- Covers the gear teeth on a robot's rising carrier, and fills the opening in the fixed roof around it.
- Datum: the turning axis and the carrier's top face; y runs forward.
- Roof opening: x ±222, y -238 to 292. The roof's underside is 25 mm up with the carrier down. The carrier rises 62 mm.
- Carrier: x ±200, y -230 to 283.
- Frame's side plates: inner faces at x ±224, tops 29 mm below the carrier's face with the carrier down.
- Ring: teeth 426 mm across up to 28 mm high; above them a plain turning rim of 398 mm. A turning plate passes at 40 mm.
- Pinion at y = 240, 66 mm across, with a 28 mm washer up to 34 mm high.
- Four M4 posts, 30 mm high, at ±145, ±212.
- No finger gap may open or shear at any height.
- 300 a year.

Fingers and dropped screws must stay out of the teeth whether the carrier is up or down. A flat lid alone would leave an open slot once it rose, so the lid gets skirts on all four sides.

The skirts reach 39 mm below the carrier's face. At full lift the roof's underside is 37 mm below it, so their edge stays 2 mm inside and never passes the roof's edge. Under the roof it does pass the tops of the frame's side plates, 6 mm away. The skirts keep 4 mm from the roof's opening all round, too little for a finger to reach those tops, and at least 2.5 mm from the carrier.

It carries no load, so 1.5 mm aluminium 5052 is enough: laser-cut, with four bends of 2.5 mm inside radius. The skirts stop short of the corners, which need no welding.

The top lies 2 mm over the teeth. Its 404 mm hole clears the plain rim by 3 mm and still covers the teeth. A 32 mm hole lets the pinion's washer through.

The model, in FreeCAD:

```python
"""Cowl. z is measured from the floor with the carrier down; the carrier's top face is then at z = 226."""

import FreeCAD as App
import Part
from FreeCAD import Vector

SIDES = (1, -1)  # right and left; front and rear
CLEAR = {3: 3.4, 4: 4.5, 5: 5.5, 6: 6.6, 8: 9, 10: 11}  # ISO 273 clearance holes


def both(*points):
    return [(s * x, y) for x, y in points for s in SIDES]


def four(x, y):
    return both((x, y), (x, -y))


WALL = 3
ROOF_Z = 254
HATCH_X = 222
LID_STARTS = (292, -238)
STROKE = 60
OVERTRAVEL = 2
PINION_Z = 20
CARRIER_Z = 212
CARRIER_T = 14
RING_Z = CARRIER_Z + CARRIER_T
RING_M = 3
RING_TEETH = 140
RING_OD = 398
SLEW_Y = RING_M * (RING_TEETH + PINION_Z) / 2
SPACER_H, COWL_T, COWL_R, COWL_GAP, COWL_SCREWS = 30, 1.5, 2.5, 4, four(145, 212)  # the cowl fills the hatch at every height of the lift
COWL_X, COWL_Y = HATCH_X - COWL_GAP, (LID_STARTS[1] + COWL_GAP, LID_STARTS[0] - COWL_GAP)
COWL_Z, COWL_FOOT = RING_Z + SPACER_H, ROOF_Z - WALL - STROKE - OVERTRAVEL - 2
WASHER_D = 28


def block(w, l, z0, z1):
    return Part.makeBox(w, l, z1 - z0, Vector(-w / 2, -l / 2, z0))


def holes(d, z0, z1, points=((0, 0),)):
    return [Part.makeCylinder(d / 2, z1 - z0, Vector(x, y, z0)) for x, y in points]


def rounded(w, l, z0, z1, r):
    """A block whose two upper edges along y are rounded."""
    body = block(w, l, z0, z1)
    edges = [e for e in body.Edges
             if abs(e.CenterOfMass.z - z1) < 1e-6 and abs(e.CenterOfMass.y) < 1e-6]
    return body.makeFillet(r, edges)


def bent(span, length, t, r):
    """Sheet bent down at both ends of a flat span: r is the inside radius."""
    outside = rounded(span + 2 * (r + t), length, COWL_FOOT, COWL_Z + t, r + t)
    inside = rounded(span + 2 * r, length, COWL_FOOT, COWL_Z, r)
    return outside.cut(inside)


COWL_BEND, COWL_RELIEF = COWL_T + COWL_R, 1  # the flat top ends so far inside the skirts, which stop short of its corners
COWL_MIDDLE, COWL_TOP = sum(COWL_Y) / 2, (2 * (COWL_X - COWL_BEND), COWL_Y[1] - COWL_Y[0] - 2 * COWL_BEND)
COWL_HOLES = [(RING_OD + 6, [(0, 0)]), (WASHER_D + 4, [(0, SLEW_Y)]), (CLEAR[4], COWL_SCREWS)]


def make_cowl():
    """Covers the teeth of ring and pinion. Its skirts stay inside the roof at full lift, so that their edge never passes the roof's."""
    across, along = COWL_TOP
    top = block(across, along, COWL_Z, COWL_Z + COWL_T)
    sides = bent(across, along - 2 * COWL_RELIEF, COWL_T, COWL_R)
    ends = bent(along, across - 2 * COWL_RELIEF, COWL_T, COWL_R)
    ends = ends.rotated(Vector(0, 0, 0), Vector(0, 0, 1), 90)
    cowl = top.multiFuse([sides, ends]).removeSplitter()
    cowl = cowl.translated(Vector(0, COWL_MIDDLE, 0))
    for d, points in COWL_HOLES:
        cowl = cowl.cut(holes(d, COWL_Z, COWL_Z + COWL_T, points))
    return cowl


result = make_cowl()
Part.show(result)
```
